- Takes torque from a belt pulley to a small bevel pinion in a robot's wrist.
- Places along the axis, from the inner end of its bush:
  - plain bush, 6 mm bore: 0 to 6
  - bevel pinion, bore 8, keyway 2: 33.7 to 44
  - spacer: 44 to 46
  - ball bearing 8 × 16 × 5: 46 to 51
  - pulley, bore 8, keyway 2: 51 to 63, clamped at its outer face by a washer and M4 screw; its M4 set screw bears on the key at 58.5
- Keys: 2 × 2 × 8.
- At 22.5 another shaft's axis crosses. The screw head on its end comes to 6 mm from this axis.
- Peak torque 3.8 N m, at about 1,000 rpm; the belt pulls with some 200 N at 60.5.
- Greased room. 400 a year.

All the torque passes between two keys on the 8 mm part, so that part sets the material. 3.8 N m at a radius of 4 mm is 950 N, or about 130 MPa on the flank of a 1.2 mm deep keyseat. Soft steel would wear there, so I take heat-treated 42CrMo4 bar.

Beyond the pinion the shaft carries no torque. It thins to 6 mm, which leaves 3 mm to the crossing shaft's screw head, and runs on to the bush. Bush and bearing then hold the pinion from both sides.

A 10 mm collar, 2 mm wide, is the stop for the whole stack. Pinion, spacer, bearing and pulley slide on from the other end, and one M4 screw clamps them. The shaft ends 0.5 mm short of the pulley's clamping face, so the screw squeezes the stack and not the shaft. It is turned against the tailstock, because it is slender.

The model, in FreeCAD:

```python
"""J6 input shaft, along z. The inner end of its bush, from which the brief measures, is at z = 16.5."""

import FreeCAD as App
import Part
from FreeCAD import Vector

PITCH = {4: 0.7}  # thread diameter: pitch


def turned(profile):
    """A profile of (radius, height) revolved about z."""
    points = [Vector(r, 0, z) for r, z in profile]
    face = Part.Face(Part.makePolygon(points + points[:1]))
    return face.revolve(Vector(0, 0, 0), Vector(0, 0, 1), 360)


def tap(size, depth):
    """A blind tapped hole, down from z = 0."""
    r = size / 2
    core, end = r - PITCH[size] / 2, -depth - 3 * PITCH[size]
    return turned([(0, 0), (r, 0), (r, -depth), (core, -depth), (core, end), (0, end - 0.36 * core)])


PULLEY_SCREW_Z = -2
BEAM_OUT = 68
CHEEK_LEFT = (20, 54)
BEVEL_CAP_Y = CHEEK_LEFT[0] + 1
J6_MODULE = 1
J6_PINION = 12
J6_WHEEL = 66
PINION_Y = J6_MODULE * (J6_PINION + J6_WHEEL) / 2
SMALL_SHAFT = 7.99
SMALL_W = 5


def keyseat(z):
    """For a 2 x 2 key whose middle is at z, on the +x side of an 8 mm shaft."""
    x, r = SMALL_JOURNAL - KEY_SEAT, BEVEL_KEY / 2
    low, high = z - BEVEL_KEY_L / 2, z + BEVEL_KEY_L / 2
    a, b = Vector(x, -r, low + r), Vector(x, r, low + r)
    c, d = Vector(x, r, high - r), Vector(x, -r, high - r)
    wire = Part.Wire([
        Part.Arc(a, Vector(x, 0, low), b).toShape(),
        Part.LineSegment(b, c).toShape(),
        Part.Arc(c, Vector(x, 0, high), d).toShape(),
        Part.LineSegment(d, a).toShape(),
    ])
    return Part.Face(wire).extrude(Vector(2, 0, 0))


BEVEL_KEY = 2
BEVEL_KEY_L = 8
KEY_SEAT = 1.2
SMALL_JOURNAL = SMALL_SHAFT / 2
BELT_Y = 77
TRUNNION_END = BEAM_OUT + 1.5
BUSH_Y = BEVEL_CAP_Y - 4.5
INPUT_BEARING_Y = TRUNNION_END - 2 - SMALL_W
SPACER_W = 2
BEVEL_ENDS = (11.2, INPUT_BEARING_Y - SPACER_W - PINION_Y)  # of the bore, from the apex
BEVEL_KEY_Y = PINION_Y + sum(BEVEL_ENDS) / 2  # middle of the bevel's key
y, PULLEY_SEAT_Y = PINION_Y + BEVEL_ENDS[0], BELT_Y + 2.5
J6_SHAFT = [
    (2.7, BUSH_Y + 0.5),
    (2.99, BUSH_Y + 0.8),
    (2.99, y - 2),
    (5, y - 2),
    (5, y),
    (SMALL_JOURNAL, y),
    (SMALL_JOURNAL, PULLEY_SEAT_Y - 0.8),
    (3.7, PULLEY_SEAT_Y - 0.5),
    (0, PULLEY_SEAT_Y - 0.5),
    (0, BUSH_Y + 0.5),
]
PULLEY_KEY_Y = BELT_Y + PULLEY_SCREW_Z - 1

piece = turned(J6_SHAFT)
piece = piece.cut(keyseat(PULLEY_KEY_Y))  # pulley's keyseat
piece = piece.cut(keyseat(BEVEL_KEY_Y))  # keyseat
piece = piece.cut(tap(4, 10).translated(Vector(0, 0, PULLEY_SEAT_Y - 0.5)))  # end screw

result = piece
Part.show(result)
```
